Under the boiler of a vacuum pump lie a heater (its plate at up to 350 °C, its element at up to 480 °C), a thermal cut-out and live wiring. This cover closes the open foot of the barrel beneath them. Heights are from the barrel's foot.
- Barrel: 119 mm bore. Nothing may stick out below the foot.
- Fixing: a central M8 stud that ends at 1 mm. The cover bears up against a nut whose lower face is at 9.2 mm, and a second nut, 6.8 mm high, holds it from below.
- The cut-out's body reaches down to 5.5 mm, between 24 and 39 mm from the axis, and its live screws down to 6.4 mm. Keep at least 3 mm from both.
- A cable eyelet in the barrel's wall reaches down to 3 mm.
- A fitter removes the cover with a socket spanner to change the heater.
- It carries only its own weight. 200 a year are needed.

The fixing is high and the live parts hang low, so a flat disc can't work: at the nut's height it would run into the cut-out. I raise the centre and drop the rest by 7 mm.

The flat outer part then has its upper face at 2.2 mm. That is 3.3 mm below the cut-out's body, 4.2 mm below its live screws and 0.8 mm below the eyelet. The lower face is at 1.2 mm, still inside the barrel.

Seen from below, the raised centre is a recess for the second nut, which ends at 1.4 mm. The recess is flat over 21.5 mm at its top and widens at 45°, so a socket spanner fits.

The outside diameter is 118 mm, 0.5 mm clear of the bore all round. Stainless sheet of 1 mm stands the heat without paint and conducts little. The round dish suits spinning, which needs only a simple former; its corners are rounded to 3 mm so that the sheet flows without tearing.

The part in build123d (millimetres):

```python
"""Heat shield. It shuts the barrel's foot over heater, cut-out and wiring; its nut lies in the dish.

Z = 0 is the underside of the raised centre, 8.2 mm above the barrel's foot.
"""

from build123d import *

SHEET = 1  # thickness
STUD_HOLE = 9
SHIELD_D = 118
SHIELD_BOSS = 24
SHIELD_DISH = 7
SPIN_R = 3


def spun(line, thickness):
    with BuildSketch(Plane.XZ) as wall:
        with BuildLine():
            add(line)
            offset(amount=thickness, side=Side.LEFT)
        make_face()
    revolve(wall.sketch)


def shield_line():
    """The underside of the heat shield, from its hole to its rim."""
    boss = SHIELD_BOSS / 2
    with BuildLine() as line:
        FilletPolyline((STUD_HOLE / 2, 0), (boss, 0), (boss + SHIELD_DISH, -SHIELD_DISH), (SHIELD_D / 2, -SHIELD_DISH), radius=SPIN_R)
    return line.wire()


with BuildPart() as part:
    spun(shield_line(), SHEET)

result = part.part
```
